A tiny motor in a hopping robot winds a braided line directly on its shaft. A disc must keep the turns in their bay and also hold the line's inner end. There are two discs in a robot, 40 a year.

1. The shaft is 0.7 mm in diameter and turns at up to 40,000 rpm in either direction. It has no flat or shoulder.
2. The line is 0.15 mm thick. Fully wound, it reaches 0.77 mm from the shaft's axis. A double overhand knot in it is about 0.45 mm across.
3. The line pulls with up to 0.5 N.
4. The nearest neighbour, a mast rod, comes within 2.3 mm of the axis.
5. The rotor's inertia is 0.29 g mm² and must hardly grow.
6. The disc is fitted by hand under a microscope. Glue may be used.

With no shoulder on the shaft, the disc has to grip by its bore. I ream it to 0.69 mm, a press fit on 0.7 mm, and leave glue to lock it, since a sheet 0.122 mm thick has little grip of its own. The laser cuts the rim and the eye; the bore is drilled and reamed because the fit depends on hundredths.

The rim is 4 mm across. It stands 1.2 mm proud of the full winding, so a slack turn can't climb over, and stays 0.3 mm clear of the mast rod.

The line's end passes through a 0.3 mm eye, 1 mm from the axis. That lies just outside the wound turns, and the 0.45 mm knot can't pull through. Half a millimetre of material remains between eye and bore.

In phenolic laminate the disc weighs 2 mg and adds about 0.004 g mm², under 2% of the rotor's inertia.

The part in FreeCAD (millimetres):

```python
"""Separator disc."""

import FreeCAD as App
import Part
from FreeCAD import Vector

SKIN_T = 0.122
SHAFT_D = 0.7
DISC_D = 4.0
DISC_T = SKIN_T
DISC_BORE = SHAFT_D - 0.01  # reamed, a press fit on the 0.7 mm motor shaft
EYE_D, EYE_R = 0.3, 1.0

disc = Part.makeCylinder(DISC_D / 2, DISC_T)
bore = Part.makeCylinder(DISC_BORE / 2, DISC_T)
eye = Part.makeCylinder(EYE_D / 2, DISC_T, Vector(EYE_R, 0, 0))

result = disc.cut(bore).cut(eye)
Part.show(result)
```
